When somebody lifts a desktop robot by its body or pushes its head, three of these keep the turning waist ring on the base. Radii are from the turning axis, heights from the top of the pad that the part is fixed to.
- Pad: 22 wide, with a straight inner edge at radius 25.5 and 3.5 mm high there. It has an M3 insert at radius 30. A round spigot of outer radius 35 ends level with it.
- Ring flange: bore radius 35.3, top at -0.5. It must turn freely underneath and be caught when it lifts.
- Room: bosses on the ring sweep past at radius 38.5, a fixed mount begins inside radius 23, and a turning plate passes at height 5.5.
- Load: 50 N upward at the outer end, on one part alone. It must not swivel on its screw.
- 150 a year.

The load is a bending load on a short finger, so the print direction matters most. I print it solid in PETG, on its back, so that the layers run along the finger, where I allow 21 MPa.

It is 22 mm wide and 3 mm thick. The weakest section is at the 3.4 mm screw hole: 50 N x 7.9 mm = 395 N mm, over 18.6 x 3² / 6 = 27.9 mm³, gives 14 MPa. The 3 mm also leave room for a low screw head under the plate.

The outer end is an arc of radius 37.9, so it covers 2.6 mm of the flange and clears the passing bosses by 0.6 mm.

One screw alone would let it swivel. A heel, 2 mm deep, hooks behind the pad's straight edge with 0.2 mm of play and holds it square.

The model, in FreeCAD:

```python
"""Hold-down clip. The origin is on the screw's axis, level with the top of the pad; X points outward, and the turning axis is at x = -30."""

import FreeCAD as App
import Part
from FreeCAD import Vector

PUSH = 0.2
GLUE = 0.1
LEAD_IN = 0.5
M3_CLEAR = 3.4
CLIP_CIRCLE = 30
CLIP_W = 22
CLIP_T = 3
CLIP_ROOT = 25.5
CLIP_REACH = 38
CLIP_HEEL = 2

root = CLIP_ROOT - CLIP_CIRCLE - PUSH
points = [(root - CLIP_HEEL, -CLIP_HEEL), (root - LEAD_IN, -CLIP_HEEL), (root, LEAD_IN - CLIP_HEEL), (root, 0), (CLIP_REACH - CLIP_CIRCLE, 0),
          (CLIP_REACH - CLIP_CIRCLE, CLIP_T), (root - CLIP_HEEL, CLIP_T)]
profile = Part.makePolygon([Vector(x, -CLIP_W / 2, z) for x, z in points + points[:1]])
clip = Part.Face(profile).extrude(Vector(0, CLIP_W, 0))

# The cylinder's seam is turned away from the clip, so the outer face stays whole
axis = Vector(-CLIP_CIRCLE, 0, -2 * CLIP_T)
reach = Part.makeCylinder(CLIP_REACH - GLUE, 4 * CLIP_T, axis).rotated(axis, Vector(0, 0, 1), 180)
clip = clip.common(reach)
clip = clip.cut(Part.makeCylinder(M3_CLEAR / 2, CLIP_T))

result = clip.removeSplitter()
Part.show(result)
```
